Inside a robot's hull, a gear pair that swings a flipper needs a second support, fixed to the inner face of the side plate. This one serves the front left and the rear right corner. Take the origin on the gear's axis at that face, x toward the hull's middle, y up, and depth inward. The gear (54 mm over its teeth) and its pinion (28.5 mm, axis at x 37.85, y -5.5) have their teeth at depths of 3 to 17 mm. A 42 x 7 mm bearing must sit on the gear's axis at 20 to 27, and a 16 mm bush, 10 long, on the pinion's at 18 to 28. The gear's 34 mm nose reaches the bearing. The side plate offers M4 screws at (24, 30), (24, -28) and (57, -18), and 4 mm dowels at (11, 32) and (42, -28). The teeth push on the two axes with 2.9 kN, in opposite directions. The hull leaves y -35 to 45 and x -29 to 73; before x -12 its corners slope in at 45 degrees, and at the rear a stop button hangs down to y 27 at x 49 to 66. Ten a year.

The case has one hard duty: to hold two axes 38.25 mm apart while the teeth push with 2.9 kN. I mill it from a 6061 block. At ten a year a casting would need a pattern and would still have to be bored. The pocket is cut first; then both seats and the dowel holes are bored in one set-up, so the centre distance doesn't depend on re-clamping.

The case is 27 mm deep with a 9 mm floor, which starts 1 mm behind the teeth. The bearing's seat goes 7 mm into the floor from behind and leaves a 2 mm lip with a 38 mm hole, through which the gear's nose passes. The bush gets the floor's full 9 mm. The pocket clears both gears by 1.5 mm.

All screws and dowels lie at x 11 or beyond, so a wall before x 2 would hold nothing, and I leave that side open. The dowel holes are 4.05 mm, for a sliding fit.

CAD program (build123d, mm):

```python
"""Gear case left. x and y are the brief's; z = 0 is the back of the floor, at depth 27, and z runs outward to the side plate at 27."""

import math
from build123d import *

PITCH = {2: 0.4, 3: 0.5, 4: 0.7, 5: 0.8, 6: 1}
BEARINGS = {  # bore, outside, width, inner ring
    "F688": (8, 16, 5, 10.6), "F6802": (15, 24, 5, 17.9), "6202": (15, 35, 11, 21.4), "6805": (25, 37, 7, 28.8),
    "6806": (30, 42, 7, 33.8), "6902": (15, 28, 7, 19.2), "7001": (12, 28, 8, 17.1), "7902": (15, 28, 7, 19.2)}
SEAT_GRIP = 0.01  # a seat to M7 lies so far under its bearing, and a journal to m5 over it
DOWEL_SLIP_D = 4.05
THREAD_L = 9
LEAD_IN = 0.4
HULL_W = 228
WALL = 8
WALL_X = HULL_W / 2 - WALL  # inner face of a side plate
MODULE = 1.5
GEAR_TEETH = 34
PINION_TEETH = 17
CASE_X, CASE_FLOOR = 79, 9
CASE_OUTLINE = [(-26, -10), (-2, -34), (54, -34), (64, -24), (64, 8), (32, 37), (-4, 37), (-26, 15)]
CASE_SCREWS, CASE_DOWELS, CASE_MOUTH = [(24, 30), (24, -28), (57, -18)], [(11, 32), (42, -28)], 2
CROSS_V = -5.5
CROSS_U = math.sqrt((MODULE * (GEAR_TEETH + PINION_TEETH) / 2) ** 2 - CROSS_V**2)
CROSS_D = 14
CROSS_BUSH = (16, CROSS_D, 10)  # outside, bore, length
HANGING = (Align.CENTER, Align.CENTER, Align.MAX)


def on_top(points, z):
    return [Pos(x, y, z) for x, y in points]


def beneath(points, z):
    return [Pos(x, y, z) * Rot(180, 0, 0) for x, y in points]


def drill(places, d, depth):
    with Locations(*places):
        Cylinder(d / 2, depth, align=HANGING, mode=Mode.SUBTRACT)


def tap(places, d, depth):
    """A blind thread; its drill goes three pitches deeper."""
    drill(places, d, depth)
    drill(places, d - PITCH[d], depth + 3 * PITCH[d])


def seat(places, d, depth):
    """A bore with its lead-in."""
    drill(places, d, depth)
    with Locations(*places):
        Cone(d / 2, d / 2 + LEAD_IN, LEAD_IN, align=HANGING, mode=Mode.SUBTRACT)


hand = 1

height, cross = WALL_X - CASE_X, (hand * CROSS_U, CROSS_V)
with BuildPart() as case:
    with BuildSketch() as outline:
        Polygon(*[(hand * u, v) for u, v in CASE_OUTLINE[::hand]], align=None)
        fillet(outline.vertices(), 5)
    extrude(amount=height)
    with BuildSketch(Plane.XY.offset(CASE_FLOOR)):
        Circle(MODULE * (GEAR_TEETH + 2) / 2 + 1.5)
        with Locations(cross):
            Circle(MODULE * (PINION_TEETH + 2) / 2 + 1.5)
        with Locations((hand * (CASE_MOUTH - height), 0)):
            Rectangle(2 * height, 4 * height)
    extrude(amount=height, mode=Mode.SUBTRACT)
    _, d, w, _ = BEARINGS["6806"]
    seat(beneath([(0, 0)], 0), d - SEAT_GRIP, w)
    drill(beneath([(0, 0)], 0), d - 4, CASE_FLOOR)
    seat(beneath([cross], 0), CROSS_BUSH[0] - SEAT_GRIP, CASE_FLOOR)
    tap(on_top([(hand * u, v) for u, v in CASE_SCREWS], height), 4, THREAD_L)
    drill(on_top([(hand * u, v) for u, v in CASE_DOWELS], height), DOWEL_SLIP_D, height)

result = case.part
```
